This bar closes the bottom of one end wall of a two-person glove box, and the plastic floor slides in it as it grows and shrinks.

- Datum: the bar's outer lower edge, 550 mm long between two corner blocks 20 mm square. Their plugs, 16.7 mm square and 22 mm long, enter the bar's ends.
- Floor: its edge is 4 mm thick, centred 5 mm up, and stands 29 mm in from the datum at 20 °C. It moves 7.6 mm outward at 70 °C and 6.1 mm inward at -20 °C. It must stay captive, in a rubber lining with a 1 mm base.
- End pane: 5 mm thick, centred 5 mm in, with its lower edge 24 mm up. It also sits in a rubber lining.
- The neighbouring bottom rails have lips that cover the first 12 mm at each end, at floor level.
- One person may lift half of the estimated 47 kg at mid-length: 230 N.
- 200 a year.

The floor's travel sets this section. At -20 °C its edge stands 29 + 6.1 = 35 mm from the outer face. Lips 12 mm deep on a 20 mm tube would end at 32 mm and let it drop out. These are 21 mm deep, end at 41 mm and still hold 6 mm. At 70 °C the edge comes to 21.4 mm, just clear of the lining's base at 21 mm.

The end pane moves far less, so its upright lips are 12 mm deep. Both grooves are 7 mm wide, which leaves room for rubber beside the panels.

The bar is extruded in 6063-T6, which gives tube and grooves in one piece, then sawn and anodised. The 20 mm tube has 1.5 mm walls and a 17 mm hollow for the corner plugs. Lifted at the middle it sees 230 × 550 / 4 = 32 N m, or about 36 MPa at the lip tips, well below yield.

The floor lips are milled back 12 mm at each end, where the rails' lips cross them.

The model, in CadQuery:

```python
"""Base bar, stood on end: x points into the box, y up and z along the bar, from the middle of its outer lower edge."""

import cadquery as cq

DEPTH = 590
CORE = 20
LIP = 12
EDGE_R = 1.5
WALL, GROOVE = 1.5, 7
FLOOR_LIP = 21
LOW = (False, False, True)

length = DEPTH - 2 * CORE


def lips(arm, depth, length):
    """A pair of lips along x, with the groove between them."""
    lip = cq.Workplane("XY").box(depth, WALL, length, centered=LOW)
    return lip.translate((arm, 0, 0)).union(lip.translate((arm, WALL + GROOVE, 0)))


# The tube of the frame bar
bore = CORE - 2 * WALL
tube = (
    cq.Workplane("XY")
    .box(CORE, CORE, length, centered=LOW)
    .edges("|Z and <X and <Y")
    .fillet(EDGE_R)
    .cut(cq.Workplane("XY").box(bore, bore, length, centered=LOW).translate((WALL, WALL, 0)))
)

# The floor lips stop short of both ends of the bar
floor_lips = lips(CORE, FLOOR_LIP, length - 2 * LIP)
side_lips = lips(CORE, LIP, length).mirror("YZ").rotate((0, 0, 0), (0, 0, 1), -90)

result = tube.union(floor_lips).union(side_lips)
```
